The left end of a transfer switch, where its 220 V motor sits in a sleeve-shaped housing, needs a cover that closes and centres the sleeve and passes the switch's weight to a mounting foot. With (depth, height) from the middle between the decks at the height of the rotor axes, the sleeve spans -107 to 133 and ±78 mm outside, its front face slopes back 3 mm over the top and bottom 15 mm, and it is 2.1 mm thick at its rim; four pillars with M6 threads end level with the rim at -34, ±65 and 105, ±65, the foot takes M6 bolts at 116, ±45, and a clip for the stowed handle takes 3.5 mm screws at -64, -10 and -16, 24, both on a plane 12 mm outside the rim. A solenoid 38 mm across, centred at 81, 0, stands 4.8 mm out past the rim. The foot carries about 310 N, half of an estimated 22 kg plus 200 N from a hand on the handle; rooms reach 40 °C, and 500 covers are needed a year.

Bosses, ribs and centring lugs belong in one insulating piece near a 220 V motor, so I mould it in glass-filled, flame-retardant nylon. It is a tray 12 mm deep with walls of 2.5 mm.

The load enters at the foot bolts and leaves through the pillars. At the rear these are only 23 mm apart, so little of it bends the floor. The foot's bosses, 13 mm across, run through the whole depth, and the bolts clamp solid columns.

The pillars meet 22 mm bosses. Seats sunk 9 mm from outside leave 3 mm under the screw heads, so short M6 screws reach the pillars and their heads stay below the surface.

Six small lugs reach 4 mm into the sleeve and lie within 0.1 mm of its inside on all four sides. They centre it without screws of its own.

Ribs 8.5 mm high stiffen the large floor between the bosses. The solenoid's end stays 8 mm from the nearest rib and 4.7 mm off the floor. Two 8 mm bosses give the clip's screws more thread than the 2.5 mm floor could.

CAD program (CadQuery, mm):

```python
"""Motor end cover. Six lugs enter the motor's housing and centre it."""

import cadquery as cq

DRAFT = 0.5
CLEAR = {3: 3.4, 4: 4.5, 5: 5.5, 6: 6.6, 8: 9, 10: 11, 12: 13.5}
END_T = 12
FACE_Y, COVER_T, DECK, SWITCH_BACK = 32, 3, 104, 272
MID_Y = FACE_Y + COVER_T + DECK
FRONT, REAR = FACE_Y - MID_Y, SWITCH_BACK - MID_Y
HALF_H, FLAT_H, SLOPE = 78, 63, 3
HOUSING_WALL = 2.5
SHELL_WALL = 3
REAR_POSTS, MOTOR_POSTS = ([(y, -z), (y, z)] for y, z in ((105, 65), (-34, 65)))
FOOT_BOLTS = [(116, z) for z in (-45, 45)]
HANDLE_Z = 7  # above the rotor axes
CLIP_Y, CLIP_SCREWS = 95, [(-20, 17), (28, -17)]


def section_at(x):
    """A workplane across the rotor axes, drawn in y, z."""
    return cq.Workplane("YZ", origin=(x, 0, 0))


def switch_section(inset=0):
    front, rear, z = FRONT + inset, REAR - inset, HALF_H - inset
    return [(front + SLOPE, -z), (rear, -z), (rear, z), (front + SLOPE, z), (front, FLAT_H), (front, -FLAT_H)]


floor = HOUSING_WALL - END_T
fixings = MOTOR_POSTS + REAR_POSTS
screws, inset = [(CLIP_Y + y - MID_Y, HANDLE_Z - down) for y, down in CLIP_SCREWS], HOUSING_WALL + 2.6

# An end cover from x = 0 outward
tray = section_at(0).polyline(switch_section()).close().extrude(-END_T, taper=1)
tray = tray.cut(section_at(0).polyline(switch_section(HOUSING_WALL)).close().extrude(floor, taper=1))

# Ribs
rib_h = -1 - floor
long_ribs = (
    section_at(floor)
    .pushPoints([((FRONT + REAR) / 2, -28), ((FRONT + REAR) / 2, 28)])
    .rect(REAR - FRONT - 2, 2)
    .extrude(rib_h, taper=DRAFT)
)
cross_rib = section_at(floor).rect(2, 56).extrude(rib_h, taper=DRAFT)
tray = tray.union(long_ribs).union(cross_rib)

# Bosses for the fixings, for the foot and for what is screwed on outside
tray = (
    tray.union(section_at(floor).pushPoints(fixings).circle(22 / 2).extrude(-floor, taper=1))
    .union(section_at(floor).pushPoints(FOOT_BOLTS).circle(13 / 2).extrude(-floor, taper=1))
    .union(section_at(floor).pushPoints(screws).circle(8 / 2).extrude(-2 - floor, taper=1))
)

# Rounds the roots of the walls, ribs and bosses that stand on the floor
tray = tray.edges().filter(lambda e: abs(e.Center().x - floor) < 0.01).fillet(0.5)

# Sunk seats and holes for the fixings
tray = tray.cut(
    section_at(-END_T).pushPoints(fixings).circle(17.5 / 2).extrude(END_T - SHELL_WALL, taper=1)
).cut(
    section_at(0).pushPoints(fixings + FOOT_BOLTS).circle(CLEAR[6] / 2).extrude(-END_T, taper=DRAFT)
)

# Lugs
side_lugs = (
    section_at(floor)
    .pushPoints([(y, s * (HALF_H - inset)) for y in (-62, 60) for s in (-1, 1)])
    .rect(2, 6)
    .extrude(4 - floor, taper=DRAFT)
)
end_lugs = (
    section_at(floor)
    .pushPoints([(FRONT + inset, -45), (REAR - inset, 12)])
    .rect(6, 2)
    .extrude(4 - floor, taper=DRAFT)
)
tray = tray.union(side_lugs).union(end_lugs)

result = tray.cut(
    section_at(-END_T).pushPoints(screws).circle(2.9 / 2).extrude(END_T - 2, taper=DRAFT)
)
```
